- Closes the rear of a toy drone's battery bay and keeps the cell in. Opened by thumb at every battery change, without tools.
- Datum: the hinge line, z up, y outward, x = 0 in the middle.
- Shell: two grooves, 2.6 mm wide, from 12.5 to 16.7 mm on either side, closed from above after assembly.
- Doorway: 26 mm wide. Its lintel's lower edge is at z = 15.75 and the lintel's inner face at y = 1.1; there is free space above that edge, and behind it as far as y = −1, where the edge of a fixed deck stops this part when shut. Outside, the shell bulges over the lintel.
- Cell: 25 × 7.5 mm, from z = 1.65 to 9.15. A foam pad presses it lightly against this part at y = −0.9.
- In a fall the 13 g cell pushes with about 6.4 N, some 5.4 mm above the hinge line.
- Swings 90° and stops there, against the underside of the bay's 0.75 mm sill at z = 0.9. The sill's edge is at y = −1.3, and the room under it reaches in to y = −3.
- 200,000 a year.

One moulding can be door, hinge and latch if the plastic bends well, so I choose injection-moulded PP.

The plate is 1.8 mm thick and 25.6 mm wide. Pins of 2.4 mm diameter stick out to 16.4 mm on each side, and a heel below the axis stops the door when it is open. The plate is cored from inside to a 0.75 mm skin, with a bar left in the middle for the cell to bear on.

The latch is a beam along the top edge, 10 mm long and 1.9 mm high, with a nib that reaches 0.6 mm behind the lintel. The whole nib must drop that far, and its near end is only 7.5 mm from the beam's root, about where a thumb presses the tab. That takes 3EIδ/L³ = 3 × 1,300 × 2.2 × 0.6/7.5³ = 12 N, at 3% strain: a firm push, but PP bears it at every change. In a fall the nib holds only 6.4 × 5.4/16 = 2.2 N.

A rib stiffens the beam, and a 5 mm thumb tab stands out from it, clear of the bulge.

The mould parts through the middle of the pins, so they need no slides.

The model, in FreeCAD:

```python
"""Battery door. From its hinge axis, shut. The heel below the axis stops it when open."""

import math
import FreeCAD as App
import Part
from FreeCAD import Vector

DRAFT = 0.6
WALL = 0.75  # skin of the cored plate; the bay's sill is as thick
BAY_HALF = 13
BAY_Z = 76.2
LINTEL_Z = 90.3
DOOR_T = 1.8
DOOR_PIN_D = 2.4
DOOR_PIN_END = 16.4
DOOR_HEEL = 2.7
DOOR_Z = BAY_Z - WALL - DOOR_T / 2
LATCH_ROOT = -7
LATCH_TIP = 3
LATCH_H = 1.9
LATCH_RIB = 2.1
LATCH_CATCH = 0.6
LATCH_TAB_W, LATCH_TAB = 5, 1.4  # thumb tab on the rib's free end
LATCH_Z = LINTEL_Z - DOOR_Z - LATCH_H - 0.45


def lean(height, draft=DRAFT):
    return abs(height) * math.tan(math.radians(draft))


def prism(points, along):
    """A closed polygon through these points, extruded."""
    return Part.Face(Part.makePolygon(points + points[:1])).extrude(along)


def rounded(x0, x1, z0, z1, y, r):
    """A rectangle across y with round corners."""
    c = r * (1 - math.sqrt(0.5))  # from the sides to the middle of a corner's arc

    def line(a, b):
        return Part.LineSegment(Vector(a[0], y, a[1]), Vector(b[0], y, b[1])).toShape()

    def arc(a, b, d):
        return Part.Arc(Vector(a[0], y, a[1]), Vector(b[0], y, b[1]), Vector(d[0], y, d[1])).toShape()

    return Part.Wire([
        line((x0 + r, z0), (x1 - r, z0)),
        arc((x1 - r, z0), (x1 - c, z0 + c), (x1, z0 + r)),
        line((x1, z0 + r), (x1, z1 - r)),
        arc((x1, z1 - r), (x1 - c, z1 - c), (x1 - r, z1)),
        line((x1 - r, z1), (x0 + r, z1)),
        arc((x0 + r, z1), (x0 + c, z1 - c), (x0, z1 - r)),
        line((x0, z1 - r), (x0, z0 + r)),
        arc((x0, z0 + r), (x0 + c, z0 + c), (x0 + r, z0)),
    ])


def block(x0, x1, z0, z1, root, tip, corner):
    """A pad or pocket along y, of these sizes at its tip and wider toward its root."""
    grow = lean(tip - root)
    base = rounded(x0 - grow, x1 + grow, z0 - grow, z1 + grow, root, corner + grow)
    return Part.makeLoft([base, rounded(x0, x1, z0, z1, tip, corner)], True, True)


half, top, beam_top = BAY_HALF - 0.2, LINTEL_Z - DOOR_Z - 0.2, LATCH_Z + LATCH_H
outline = [(-half, -DOOR_HEEL), (half, -DOOR_HEEL), (half, top), (LATCH_TIP + 1.2, top), (LATCH_TIP + 1.2, LATCH_Z - 1.5), (LATCH_ROOT, LATCH_Z - 1.5), (LATCH_ROOT, LATCH_Z),
           (LATCH_TIP, LATCH_Z), (LATCH_TIP, beam_top), (-half, beam_top)]
door = prism([Vector(x, -DOOR_T / 2, z) for x, z in outline], Vector(0, DOOR_T, 0))

# cored from inside; the cell bears on the bar between
pocket = block(2, half - 1.2, DOOR_PIN_D / 2 + 0.8, LATCH_Z - 3, -DOOR_T / 2, DOOR_T / 2 - WALL, 1)
door = door.cut(pocket).cut(pocket.mirror(Vector(0, 0, 0), Vector(1, 0, 0)))

# thumb rib along the latch
face = DOOR_T / 2 + LATCH_RIB
rib = Part.makeBox(LATCH_TIP + half - 0.8, face, LATCH_H, Vector(0.8 - half, 0, LATCH_Z))

# thumb tab, which stands clear of the shell's bulge over the lintel
tab = block(LATCH_TIP - LATCH_TAB_W - 0.1, LATCH_TIP - 0.1, LATCH_Z + 0.1, beam_top - 0.4, face, face + LATCH_TAB, 0.4)

# nib, with its lead-in
nib = LINTEL_Z - DOOR_Z + LATCH_CATCH
profile = [(-DOOR_T / 2, beam_top), (DOOR_T / 2, beam_top), (DOOR_T / 2, nib), (DOOR_T / 2 - 0.4, nib), (-DOOR_T / 2, nib - 0.65)]
catch = prism([Vector(LATCH_TIP, y, z) for y, z in profile], Vector(-2.5, 0, 0))

pin_length = DOOR_PIN_END - half + 6
pins = [Part.makeCylinder(DOOR_PIN_D / 2, pin_length, Vector(x, 0, 0), Vector(1, 0, 0)) for x in (-DOOR_PIN_END, half - 6)]

result = door.multiFuse([rib, tab, catch] + pins).removeSplitter()
Part.show(result)
```
